- First gear of a toy robot's drive, fixed on the motor's shaft.
- Datum: the motor's front face.
- Shaft: round, 2.0 mm, 9 mm long, no flat or key.
- Drives an acetal wheel: 36 teeth, module 0.5, 20° pressure angle, 11.5 mm away, face from 2.5 to 4.0 mm. The ratio wanted is 3.6.
- Fitted before the motor goes in, so it must pass a 6.2 mm hole.
- A second wheel comes within 2 mm of the shaft's axis from 6.5 mm up.
- 12,500 rpm free; 0.0036 N m stalled; reverses often.
- Light grease, no service.
- 40,000 a year.

A ratio of 3.6 on 36 teeth means 10 teeth, and 0.5 × 46 / 2 gives the 11.5 mm centre distance. So few teeth undercut easily, so the profile is shifted outward by 0.1 module. The addendum is cut to 0.9 to make up for it, and the tips come out at 6.0 mm, which passes the hole. The shift only lessens the undercut: to be free of it takes 1 − 10 × sin² 20° / 2 = 0.42 module, so the hob still trims the flanks a little near the roots.

The shaft has nothing to key on, so the pinion is a press fit: a 1.98 mm bore on 2.0 mm. Brass holds that grip, where a plastic pinion would creep and slip. Between bore and tooth roots there is 0.93 mm of metal. The tooth force is only 3.6 / 2.5 = 1.4 N.

The length of 3.2 mm is more than twice the wheel's face. The extra is for grip on the shaft, and it still ends below the second wheel. It is turned, drilled and reamed from free-cutting bar, hobbed and tumbled, with a 0.3 mm lead-in at the end that meets the shaft first. The reamer is needed: a drilled bore varies by about 0.04 mm, and the press fit has only 0.02 mm to give.

The part in CadQuery (millimetres):

```python
"""Motor pinion. z = 0 is its end toward the motor, 2.3 mm out from the motor's front face."""

from math import acos, cos, pi, radians, sin, tan
import cadquery as cq

LEAD_IN = 0.3
PRESSURE, BACKLASH, TIP_GAP = 20, 0.08, 0.25
MOTOR_MESH = (0.5, 10, 36, 0.1, 0.9, 1)
MOTOR_PINION_H, MOTOR_PINION_BORE = 3.2, 1.98


def polar(r, angle):
    return r * cos(angle), r * sin(angle)


def gear_outline(module, teeth, shift, addendum, dedendum, turn):
    """Involute teeth with round roots; one stands on x when turn, in pitches, is 0."""
    pressure, pitch_r = radians(PRESSURE), module * teeth / 2
    base, root, tip = pitch_r * cos(pressure), pitch_r - module * (dedendum - shift), pitch_r + module * (addendum + shift)
    thick = module * (pi / 2 + 2 * shift * tan(pressure)) - BACKLASH / 2
    middle = (base + tip) / 2

    def half(r):
        roll = acos(min(base / r, 1))
        return thick / 2 / pitch_r + tan(pressure) - pressure - tan(roll) + roll

    step = 2 * pi / teeth
    outline = cq.Workplane("XY").moveTo(*polar(root, turn * step - half(base)))
    for k in range(teeth):
        at = (k + turn) * step
        outline = (
            outline.lineTo(*polar(base, at - half(base)))
            .threePointArc(polar(middle, at - half(middle)), polar(tip, at - half(tip)))
            .lineTo(*polar(tip, at + half(tip)))
            .threePointArc(polar(middle, at + half(middle)), polar(base, at + half(base)))
            .lineTo(*polar(root, at + half(base)))
            .threePointArc(polar(root, at + step / 2), polar(root, at + step - half(base)))
        )
    return outline.close()


module, teeth, _, shift, own, mate = MOTOR_MESH

pinion = (
    gear_outline(module, teeth, shift, own, mate + TIP_GAP, 0.5)
    .extrude(MOTOR_PINION_H)
    .faces(">Z")
    .workplane(origin=(0, 0, MOTOR_PINION_H))
    .hole(MOTOR_PINION_BORE)
)
# the bore's edge is the only one centred on the axis
pinion = pinion.faces("<Z").edges(cq.selectors.NearestToPointSelector((0, 0, 0))).chamfer(LEAD_IN)

result = pinion
```
